This upright plate is the inner side of a gantry's floor carriage and carries its travel drive. Coordinates are x from the carriage's middle and height from the floor. Hangers centred at x = ±330 carry it by tongues 3 mm proud, 12 mm high and 180 mm long, their tops at 222. Four M10 screws, 46 mm apart at height 199, hold it to each hanger. Column feet land on its top edge, at 360, from 202 to 458 each way, each with five M10 bolts 52 mm apart about x = ±330 and a 10 mm dowel at x = ±356. A top plate between the feet takes M6 screws at x = ±30 and ±175. The pinion's axis is at x -90, height 163. The drive enters 5 mm low, 80 mm across there and 42 mm across at x -162, height 176; its M8 screws sit ±71 and ±50 mm from the pinion's axis. A block for its adjusting screw needs backing at heights 75 to 87. Two M12 x 1 switches go at x = ±217, height 207. M6 grease nipples go at x = ±436 and ±460, height 199, and the M5 screws of the drive's guard at x = -203 and 47, heights 262 and 320. The drive pushes with 1.9 kN, 5.6 kN at peak. Make 40 a year.

One plate joins both hangers and the drive, so the pinion keeps its place relative to the guides. It is 952 mm long, in 20 mm S235, laser-cut and then milled. That thickness leaves 5 mm beside M10 threads in the top edge.

A lobe drops from the 185 mm lower edge to 70 mm. It surrounds the lower part of the drive's window and backs the adjusting block, with 5 mm to spare below it.

The window is 118 mm square, with an arm toward minus x for the smaller wheel. Both pass through while the drive is 5 mm low, and it is then raised into mesh. Four M8 threads surround the window.

Grooves 4 mm deep stand on the hangers' tongues, so the screws there don't carry the weight. Between the column feet a pocket 14 mm deep leaves a 6 mm web and saves about 3.4 kg. The switches screw straight into the plate, which needs no bracket.

The model, in FreeCAD:

```python
"""Drive side of the saddle, which is the floor carriage. Its outer face is z = 0, and z runs inward to the hangers;
x counts from the carriage's middle, and y is the height from the floor."""

import math
import FreeCAD as App
import Part
from FreeCAD import Vector

SIDES = (-1, 1)


def grid(xs, ys):
    return [(x, y) for x in xs for y in ys]


def corners(x, y):
    return grid((-x, x), (-y, y))


def row(count, pitch):
    """Evenly spaced values about zero."""
    return [(i - (count - 1) / 2) * pitch for i in range(count)]


CLEAR = {5: 5.5, 6: 6.6, 8: 9, 10: 11, 12: 13.5, 20: 22}  # ISO 273 clearance holes
THREAD_PITCH = {5: 0.8, 6: 1, 8: 1.25, 10: 1.5, 12: 1.75, 16: 2, 20: 2.5}
DRILL_POINT = 0.3  # of the diameter
DOWEL = 10
MODULE = 2
PINION_TEETH, FELT_TEETH, TRAVEL_PER_TURN = 30, 18, 200
TOOTH_PITCH = TRAVEL_PER_TURN / PINION_TEETH
PINION_R, FELT_R = (teeth * TOOTH_PITCH / math.tau for teeth in (PINION_TEETH, FELT_TEETH))
RACK_L = 1000
SHORT_RACK_L = 250
RACK_HOLE_Y = 12
DRIVE_SCREWS = corners(71, 50)
DRIVE_WINDOW, MESH_DROP = 118, 5  # the drive goes in this far out of mesh
FELT_AT = (-72, PINION_R - FELT_R)
SECTION_L = 3000
FLOOR_PITCH_Z, FLOOR_RACKS = 195, [RACK_L] * 5 + [SHORT_RACK_L]
FLOOR_RACK_END = sum(FLOOR_RACKS) / 2
FLAG_L = 250
FLAG_GAP = 35
FLAG_AT = FLOOR_RACK_END + FLAG_GAP + FLAG_L / 2
SENSOR_D = 12
OVERRUN = 3
PORTAL_Y = 560
Y_TRAVEL = 2 * (SECTION_L - PORTAL_Y)
SADDLE_HALF, SADDLE_L, SADDLE_TOP, SADDLE_T = 240, 952, 365, 5
SKIRT_Z = 185
SKIRT_T, POCKET_DEPTH, POCKET_R = 20, 14, 6  # the sides are milled plates, hollowed on the inside between the legs
DRIVE_SIDE_POCKET = (-186, 196, 250, 332)
TOP_SCREWS = corners(SADDLE_HALF - SKIRT_T / 2, 30) + corners(SADDLE_HALF - SKIRT_T / 2, 175)
HANGER_L = 180
HANGER_FOOT = 37
HANGER_SCREWS = row(4, 46)
HANGER_SCREW_Z = 199
GROOVE = (4, 14)
GREASE_YS = (106, 130)  # nipples for the two blocks of a corner, from their middle
FLOOR_DRIVE_Y, DRIVE_LOBE_Z = 90, 70
FLOOR_SENSOR_YS = [s * (FLAG_AT - FLAG_L / 2 - OVERRUN - Y_TRAVEL / 2) for s in SIDES]
GUARD_Y = 78
GUARD_SCREWS = grid((-125, 125), (262, 320))
LEG_Y = 330
SKIRT_TOP = SADDLE_TOP - SADDLE_T
BASE_SCREW_YS = row(5, 52)
BASE_DOWEL_Y = 26


def shifted(points, x, y):
    return [(a + x, b + y) for a, b in points]


def prism(points, z, height, radius=0):
    """An upright solid on the outline, with its upright edges rounded."""
    corner_points = [Vector(x, y, z) for x, y in points]
    wire = Part.makePolygon(corner_points + corner_points[:1])
    solid = Part.Face(wire).extrude(Vector(0, 0, height))
    if radius:
        solid = solid.makeFillet(radius, [e for e in solid.Edges if e.BoundBox.ZLength > height / 2])
    return solid


def holes(d, places):
    """Cutters for holes through the plate."""
    return [Part.makeCylinder(d / 2, SKIRT_T + 2, Vector(x, y, -1)) for x, y in places]


def blind(d, depth, xs):
    """Cutters for holes that go down from the top edge."""
    return [Part.makeCylinder(d / 2, depth, Vector(x, SKIRT_TOP, SKIRT_T / 2), Vector(0, -1, 0)) for x in xs]


def drive_seat(at_x, at_y):
    """Window and tapped holes for a drive plate."""
    half, reach = DRIVE_WINDOW / 2, math.ceil(FELT_R + MODULE + 2)
    x, low, high = FELT_AT[0] - reach, FELT_AT[1] - reach - MESH_DROP, FELT_AT[1] + reach
    window = [(-half, -half), (half, -half), (half, half), (-half, half), (-half, high), (x, high), (x, low), (-half, low)]
    return [prism(shifted(window, at_x, at_y), -1, SKIRT_T + 2, 6)] + holes(8, shifted(DRIVE_SCREWS, at_x, at_y))


EDGE_THREADS, EDGE_DOWEL_DEPTH = {6: 14, 10: 20}, 15  # depths in the top edge of a saddle's side
SKIRT_END, LEDGE_Z = SADDLE_L / 2, SKIRT_Z + HANGER_FOOT
SKIRT_GROOVE = (LEG_Y - HANGER_L / 2 - 2 * POCKET_R, SKIRT_END + 2 * POCKET_R, LEDGE_Z - GROOVE[1], LEDGE_Z)
SKIRT_SCREWS, SKIRT_NIPPLES = (shifted(grid(ys, (0,)), LEG_Y, HANGER_SCREW_Z) for ys in (HANGER_SCREWS, GREASE_YS))
FLOOR_DRIVE_Z = FLOOR_PITCH_Z - PINION_R
SIDE_SWITCHES = [(-y, FLOOR_PITCH_Z + RACK_HOLE_Y) for y in FLOOR_SENSOR_YS]


def at_end(box, end):
    """A pocket's limits, mirrored in x for the end -1."""
    return (*sorted(end * x for x in box[:2]), *box[2:])


def side_pocket(box, depth):
    x0, x1, y0, y1 = box
    return prism([(x0, y0), (x1, y0), (x1, y1), (x0, y1)], SKIRT_T - depth, depth + 1, POCKET_R)


def side_corner(end):
    """What a saddle's side has at one end: the groove and holes for a hanger, and the holes in its top edge."""
    tools = [side_pocket(at_end(SKIRT_GROOVE, end), GROOVE[0])]
    tools += holes(CLEAR[10], [(end * x, y) for x, y in SKIRT_SCREWS])
    tools += holes(6, [(end * x, y) for x, y in SKIRT_NIPPLES])
    for d, xs in ((6, sorted({abs(y) for _, y in TOP_SCREWS})), (10, [LEG_Y + y for y in BASE_SCREW_YS])):
        on_edge = [end * x for x in xs]
        tools += blind(d, EDGE_THREADS[d], on_edge)
        tools += blind(d - THREAD_PITCH[d], EDGE_THREADS[d] + 3 * THREAD_PITCH[d], on_edge)
    pin = end * (LEG_Y + BASE_DOWEL_Y)
    tools += blind(DOWEL, EDGE_DOWEL_DEPTH, [pin])
    tools.append(Part.makeCone(DOWEL / 2, 0, DRILL_POINT * DOWEL,
                               Vector(pin, SKIRT_TOP - EDGE_DOWEL_DEPTH, SKIRT_T / 2), Vector(0, -1, 0)))
    return tools


low = DRIVE_LOBE_Z
lobe = shifted([(-110, SKIRT_Z), (-110, low + 45), (-80, low), (80, low), (90, low + 15), (90, SKIRT_Z)], -FLOOR_DRIVE_Y, 0)
plate = prism([(-SKIRT_END, SKIRT_TOP), (-SKIRT_END, SKIRT_Z), *lobe, (SKIRT_END, SKIRT_Z), (SKIRT_END, SKIRT_TOP)], 0, SKIRT_T)
plate = plate.cut(drive_seat(-FLOOR_DRIVE_Y, FLOOR_DRIVE_Z))
plate = plate.cut(side_pocket(DRIVE_SIDE_POCKET, POCKET_DEPTH))
for end in SIDES:
    plate = plate.cut(side_corner(end))
plate = plate.cut(holes(SENSOR_D, SIDE_SWITCHES))
plate = plate.cut(holes(5, shifted(GUARD_SCREWS, -GUARD_Y, 0)))

result = plate
Part.show(result)
```
